This part carries one motor of a small racing quadcopter. Datum: rotor axis, x outward along the arm.

- Motor: M2 screws on 12 and 16 mm circles, 6 mm clear hole in the middle.
- Body: two plates grip the root from x = -74 inward, with M3 bolts at x = -78.5 and -88.5, y = ±6. The gap between the plates is set by this part.
- Landing leg: 1.6 mm thick, standing across the arm at x = -25.5. Its jaws are 12.5 mm apart and 3.4 mm high; they grip the arm's edges and should be spread 0.25 mm each side. The leg must not slide, or lean more than 2° at nominal sizes.
- A 13 x 30 mm speed controller lies between leg and body; leads are tied on.
- Loads: 5 N thrust; 50 N up or down at the axis; at the leg's foot, 25 mm below, 50 N up or 15 N sideways.
- One part must fit all four corners.
- 20,000 a year, from a circuit-board shop without dies; finest cutter 1 mm.

Bending at the outer bolts settles the thickness. There the arm is 20.7 mm wide, 14.3 mm net of two holes. In 3.2 mm FR4 the 50 N knock gives 50 × 78.5 / (14.3 × 3.2²/6) = 161 MPa, against 415 along the warp, so the warp runs lengthwise. A 1.6 mm sheet would see about 640 MPa.

The blank is drilled and routed, which needs no dies. It is symmetric about its centre line, so it fits any corner. The shank tapers from about 22 mm to 15 mm as the moment falls, and stays wider than the speed controller.

Four slots, 2.2 mm wide, let M2 screws sit anywhere from a 12 to a 19 mm circle. The centre hole is 7 mm.

For the leg, each edge has a notch 1.7 mm wide, with the floors 13 mm apart: 0.25 mm of squeeze a side. Play of 0.1 mm over 3.2 mm allows 1.8° of lean. Corner reliefs let the leg's square edges seat. Two 2.5 mm holes take ties.

CAD program (build123d, mm):

```python
"""Arm."""

from build123d import *

PLATE_T, ARM_T = 1.6, 3.2
RELIEF_R = 0.5  # the smallest cutter, run into corners that take a square edge
M3_CLEAR = 3.2
PAD = [(16.3, 0, 30), (15.8, 5.5, 4), (8.5, 11.3, 7), (-8, 12.3, 6)]
NECK_X, NECK_W, NECK_R = -15, 15, 6
SHANK_TAPER = 0.045  # of each edge
ROOT_X, ROOT_END_X, ROOT_END_W, ROOT_R = -90, -96, 9, 4
SHAFT_HOLE_D = 7
MOTOR_SLOT_W, MOTOR_CIRCLES = 2.2, (12, 19)  # for the M2 screws of an 1806 motor's 12 x 16 base, with 1.5 to spare outward
TIE_HOLE_D, TIE_HOLES_X = 2.5, (-23.5, -30.5)
LEG_X = -25.5  # between the tie holes, and alike on all four arms so that one arm serves every place
NOTCH_W, NOTCH_SPAN = PLATE_T + 0.1, 13  # a notch in each edge holds the leg in its place and upright; the span is over their floors
NOTCH_RELIEF = (0.3, 0.4)  # from a notch's wall and floor to the centre of the relief in their corner
BOLT_X, BOLT_PITCH_ACROSS = -78.5, 12
BOLT_PITCH_ALONG = 10  # inner pair
ROOT_BOLTS = [(x, side * BOLT_PITCH_ACROSS / 2) for x in (BOLT_X, BOLT_X - BOLT_PITCH_ALONG) for side in (1, -1)]


def shank_half(x):
    """Half the width of the arm's shank at x."""
    return NECK_W / 2 + SHANK_TAPER * (NECK_X - x)


def symmetric(half, about=Axis.Y):
    """A face from the corners of one half, mirrored about that axis, each corner rounded."""
    other = [(-x, y, r) if about == Axis.Y else (x, -y, r) for x, y, r in reversed(half)]
    corners = half + [corner for corner in other if corner not in half]
    with BuildSketch(mode=Mode.PRIVATE) as sketch:
        with BuildLine():
            Polyline([(x, y) for x, y, _ in corners], close=True)
        make_face()
        for x, y, r in corners:
            if r:
                fillet(sketch.vertices().sort_by_distance((x, y, 0))[0], r)
    face = sketch.face()
    return face if face.normal_at().Z > 0 else -face


def leg_notch():
    """A square notch that opens toward +y from its floor, with a relief in each corner."""
    from_wall, from_floor = NOTCH_RELIEF
    with BuildSketch(mode=Mode.PRIVATE) as sketch:
        Rectangle(NOTCH_W, NECK_W / 2, align=(Align.CENTER, Align.MIN))
        with Locations(*[(side * (NOTCH_W / 2 - from_wall), from_floor) for side in (-1, 1)]):
            Circle(RELIEF_R)
    return sketch.face()


outline = symmetric([*PAD, (NECK_X, NECK_W / 2, NECK_R), (ROOT_X, shank_half(ROOT_X), ROOT_R), (ROOT_END_X, ROOT_END_W / 2, ROOT_R)], about=Axis.X)
inner, outer = (d / 2 for d in MOTOR_CIRCLES)
notch = leg_notch()
with BuildPart() as arm:
    extrude(outline, ARM_T)
    with BuildSketch():  # motor pad
        Circle(SHAFT_HOLE_D / 2)
        with PolarLocations((inner + outer) / 2, 4, start_angle=45):
            SlotCenterToCenter(outer - inner, MOTOR_SLOT_W)
    extrude(amount=ARM_T, mode=Mode.SUBTRACT)
    with BuildSketch():  # the leg's notches
        with Locations((LEG_X, 0)), PolarLocations(NOTCH_SPAN / 2, 2, start_angle=90):
            add(notch, rotation=-90)
    extrude(amount=ARM_T, mode=Mode.SUBTRACT)
    with Locations(*[(x, 0) for x in TIE_HOLES_X]):
        Hole(TIE_HOLE_D / 2)
    with Locations(*ROOT_BOLTS):
        Hole(M3_CLEAR / 2)

result = arm.part
```
